- Front wall of a two-slot toasting chamber. It holds the front ends of the guards and heating cards.
- Datum: x from the centreline, z from the counter; depths run outward from the wall's chamber face.
- Base: top face at z 22.8.
- Side shields: inner faces at x ±80.5, with 3.1 mm holes 7 mm out, at z 94 and 200. Below z 80 they slope in to a chute, whose outer faces are at x ±56.8 from z 45 down.
- Roof: underside at z 214, with 2.9 mm tapping screws 7 mm out at x ±42.
- Eight guard rails, 2 wide × 4 high, pass through at x ±17.5 and ±66.5, centred at z 87 and 205. The four lower ones are TIG-tacked to this wall, which fixes the guards and earths them. The guards grow when hot.
- Eight card prongs, 1 × 12 mm, at x ±12 and ±72, z 101 and 191.
- Wiring passes outside the chamber at x ±69, z 38.
- Load: 19 N sideways on a lower rail.
- About 200 °C, estimated. 3,000 a year.

At about 200 °C, and out of sight, 0.8 mm stainless 430 is enough. The many small openings suit a laser, and three folds finish the piece without a die.

The flanges at the top and both sides are 12 mm wide and all point outward. The chamber's inside stays smooth, and the joints to the shields and roof can be reached from outside. The sheet is notched where the flanges meet, clear of the bends.

Rail holes are 2.6 × 4.6 mm. The rails lie on the lower edges. The lower four are tacked there, and the upper four have 0.6 mm above them to rise as the guards warm. Prong slots are 1.6 × 12.6 mm, so a card finds them when it is pushed in from the far end.

Below the side flanges the wall runs straight down to the base. Its lower corners are cut away up to z 47.8 and in to x ±59.5, which leaves more than 9 mm round the middle of the wiring.

The model, in CadQuery:

```python
"""End wall. The chamber's front end."""

import cadquery as cq

T = 0.8
BEND_R = 1
RELIEF = 1.5
NOTCH = T + BEND_R + RELIEF / 2  # a corner notch reaches past the bend
RIVET_HOLE = 3.1
TAPPING_PILOT = 2.2
FOOT_H = 22
FLOOR = FOOT_H + T
SLOT_XS = (-42, 42)
CHAMBER_W = 161
CHAMBER_TOP = 214
FLANGE = 12
FLANGE_HOLE = 7
RIVET_ZS = (94, 200)
KNEE_Z = 80
CARD_X = 30
CARD_Z = 146
CARD_T = 1
CARD_PLAY = 0.6
PRONG_W = 12
PRONG_PITCH = 90
WIRE_D = 2
GUARD_X = 22.5
RAIL_T = 2
RAIL_W = 4
RAIL_PLAY = 0.6
RAIL_ZS = (87, 205)
DUCT_W = 21
DUCT_H = 25
CARD_MIDDLES = [(x + side * CARD_X, CARD_Z) for x in SLOT_XS for side in (-1, 1)]
RAILS = [(x + side * (GUARD_X + (WIRE_D + RAIL_T) / 2), z) for x in SLOT_XS for side in (-1, 1) for z in RAIL_ZS]


def chamber_wall():
    """What both ends of the chamber share. The inner face lies on XZ and looks toward +y; all flanges point outward."""
    outer_r = BEND_R + T
    top_flange = (
        cq.Workplane("YZ")
        .moveTo(-FLANGE, CHAMBER_TOP)
        .lineTo(-outer_r, CHAMBER_TOP)
        .tangentArcPoint((0, CHAMBER_TOP - outer_r), relative=False)
        .lineTo(0, FLOOR)
        .lineTo(-T, FLOOR)
        .lineTo(-T, CHAMBER_TOP - outer_r)
        .tangentArcPoint((-outer_r, CHAMBER_TOP - T), relative=False)
        .lineTo(-FLANGE, CHAMBER_TOP - T)
        .close()
        .extrude(CHAMBER_W / 2 - NOTCH, both=True)
    )
    side_flanges = (
        cq.Workplane("XY", origin=(0, 0, KNEE_Z + NOTCH))
        .lineTo(CHAMBER_W / 2 - outer_r, 0)
        .tangentArcPoint((CHAMBER_W / 2, -outer_r), relative=False)
        .lineTo(CHAMBER_W / 2, -FLANGE)
        .lineTo(CHAMBER_W / 2 - T, -FLANGE)
        .lineTo(CHAMBER_W / 2 - T, -outer_r)
        .tangentArcPoint((CHAMBER_W / 2 - outer_r, -T), relative=False)
        .lineTo(0, -T)
        .mirrorY()
        .extrude(CHAMBER_TOP - KNEE_Z - 2 * NOTCH)
    )
    rail_holes = (
        cq.Workplane("XZ")
        .pushPoints([(x, z + RAIL_PLAY / 2) for x, z in RAILS])  # the rails lie on the holes' lower edges
        .rect(RAIL_T + RAIL_PLAY, RAIL_W + RAIL_PLAY)
        .extrude(T)
    )
    rivet_holes = (
        cq.Workplane("YZ")
        .pushPoints([(-FLANGE_HOLE, z) for z in RIVET_ZS])
        .circle(RIVET_HOLE / 2)
        .extrude(CHAMBER_W, both=True)
    )
    tapped_holes = (
        cq.Workplane("XY", origin=(0, 0, CHAMBER_TOP))
        .pushPoints([(x, -FLANGE_HOLE) for x in SLOT_XS])
        .circle(TAPPING_PILOT / 2)
        .extrude(-T)
    )
    return top_flange.union(side_flanges).cut(rail_holes).cut(rivet_holes).cut(tapped_holes)


prong_holes = (  # for the cards' prongs
    cq.Workplane("XZ")
    .pushPoints([(x, z + side * PRONG_PITCH / 2) for x, z in CARD_MIDDLES for side in (-1, 1)])
    .rect(CARD_T + CARD_PLAY, PRONG_W + CARD_PLAY)
    .extrude(T)
)
ducts = (  # the leads pass the lower corners
    cq.Workplane("XZ")
    .pushPoints([(-CHAMBER_W / 2, FLOOR), (CHAMBER_W / 2, FLOOR)])
    .rect(2 * DUCT_W, 2 * DUCT_H)
    .extrude(T)
)

result = chamber_wall().cut(prong_holes).cut(ducts)
```
